Inner part of a drone's folding arm, between hub and fold. Distances are from the hub's centre along the arm, in mm.
- Two split clamps, 10 long with a 40 bore, grip it at 68 and at 106 or 160, depending on the arm. One part must suit both.
- A 4 mm dowel from below, at 68, sets its angle.
- The fold's socket has a 40.3 bore from 284 to a shoulder at 318. It is bonded there, and two 4 mm screw tips enter from the sides at 290.
- A rotor at 814 lifts with up to 165 N.
- A 12 mm harness passes inside. It turns in from power plugs that reach out to 36.
- Spray and farm chemicals outside.
- 1,800 a year.

Lift bends the tube most where the clamp at 106 ends, at 111 mm: 165 N x 703 mm = 116 N m. A 40 x 1.5 mm tube has a section modulus of 1,683 mm3, so it sees 69 MPa, well within 6061-T6. A 30 mm tube of the same wall would see 127 MPa and bend more than twice as far, and neither clamp nor socket would fit it.

It is sawn to 257 mm, drilled in a jig and anodised. The outer end meets the socket's shoulder at 318 mm. The inner end lies at 61 mm, 2 mm beyond the inner clamp, and leaves 25 mm for the harness to turn in from the plugs.

The screw tips get 4.1 mm holes straight through at the sides, where vertical bending gives almost no stress. The dowel's hole pierces only the lower wall, 7 mm from the free end, where there is no bending either.

The part in CadQuery (millimetres):

```python
"""Root tube. z runs outward along the arm from the tube's inner end, 61 from the hub's centre; x points down."""

import cadquery as cq

PEG_HOLE = 4.1  # takes the tip of a peg screw, or a dowel
TUBE_D, TUBE_WALL = 40, 1.5  # drawn tube, within 0.15
ROOT_START = 61  # from the centre
INNER_CLAMP_R = 68
FOLD_R = 330
INNER_START = -46
INNER_SEAT = -12
OUTER_STOP = 106
COLLAR_L = 12
COLLAR_X = (INNER_START + COLLAR_L / 2, OUTER_STOP - COLLAR_L / 2)

ROOT_LENGTH = FOLD_R + INNER_SEAT - ROOT_START
ROOT_HOLES, ROOT_DOWEL = (FOLD_R + COLLAR_X[0] - ROOT_START,), INNER_CLAMP_R - ROOT_START  # the pegs' holes lie level, where bending gives no stress

peg_holes = (
    cq.Workplane("XZ")
    .pushPoints([(0, z) for z in ROOT_HOLES])
    .circle(PEG_HOLE / 2)
    .extrude(TUBE_D, both=True)
)
dowel_hole = cq.Workplane("YZ").center(0, ROOT_DOWEL).circle(PEG_HOLE / 2).extrude(TUBE_D)

result = (
    cq.Workplane("XY")
    .circle(TUBE_D / 2)
    .circle(TUBE_D / 2 - TUBE_WALL)
    .extrude(ROOT_LENGTH)
    .cut(peg_holes)
    .cut(dowel_hole)
)
```
